Rug fringes and cords mustn't be drawn into a robot's brush roller, so something thin has to cross the guard's opening from front to rear. Heights are from the floor, y rearward from the wheel axle, in mm. The opening runs from y -21 to 15. The guard has upright holes, 1.26 across, at y -23 and y 16.8, both ending at height 8; the crossing piece is glued into them. The front one opens in a ramp at height 4.8, the rear one in the guard's flat sole at height 3. The ramp falls rearward at 36° and meets door sills first. The roller's axis is at y -2, height 20; in this plane its blades are notched to a radius of 14.5. On a sill, up to 8 N can rest on the middle of the crossing piece. It gets wet from mopping. Two per robot, 2,000,000 a year.

A bent wire blocks little of the opening and needs no tool beyond the bending machine. Stainless 304 stands the mop water, and 1.2 mm fits the holes with 0.06 mm of play, which the glue fills.

The crossing runs at height 1.6. Its top is then 17.8 mm from the roller's axis, over 3 mm clear of the notched blades, and its underside 1 mm off the floor. At the front it slopes up at the ramp's angle and lies flush with the ramp, so that a sill's edge slides from the ramp onto the wire. For this I ask the guard's designer for a groove in the ramp, 1.3 mm wide and 1.5 mm deep, from the hole to the opening; the inside of the wire's bend takes 1.4 mm of that depth. Without the groove, a wire that slopes at 30° from a corner at height 3.7 would leave the ramp at height 5.3, run straight down to 4.6 and stand 1.4 mm proud at its bend, and a sill's edge could catch there. The wire drawn here doesn't fit a ramp without the groove at all: its bend would stop at the hole's edge, 1.4 / cos 36° = 1.7 mm too low, and its front would scrape the floor. So the guard must have the groove before this wire is made. Only 1.4 mm of the front end is straight above its bend. That is too little to bend it by, so this end is bent last, before the machine cuts the wire off, and the glue fills the groove as well as the hole. Both ends turn upright into the holes and stop at height 7.8. All bends have a radius of 1.5 mm on the wire's centre line.

With free ends, 8 N at the middle gives 8 × 39.8 / 4 = 80 N mm. Divided by 0.17 mm³ that is about 470 MPa. Cold-drawn wire carries this; annealed wire would stay bent, so the temper must be ordered.

CAD program (CadQuery, mm):

```python
"""Guard wire."""

import cadquery as cq

WIRE_D = 1.2
WIRE_Y = (-23, 16.8)
WIRE_Z = (1.6, 7.8)
WIRE_BEND = 1.5
WIRE_PATH = [(WIRE_Y[0], WIRE_Z[1]), (WIRE_Y[0], 5.6), (-17.6, WIRE_Z[0]), (WIRE_Y[1], WIRE_Z[0]), (WIRE_Y[1], WIRE_Z[1])]  # its front lies in the ramp's groove, flush with the ramp

path = cq.Wire.makePolygon([cq.Vector(0, y, z) for y, z in WIRE_PATH]).fillet(WIRE_BEND)
wire = cq.Workplane("XY", origin=(0, *WIRE_PATH[0])).circle(WIRE_D / 2).sweep(path)

result = wire
```
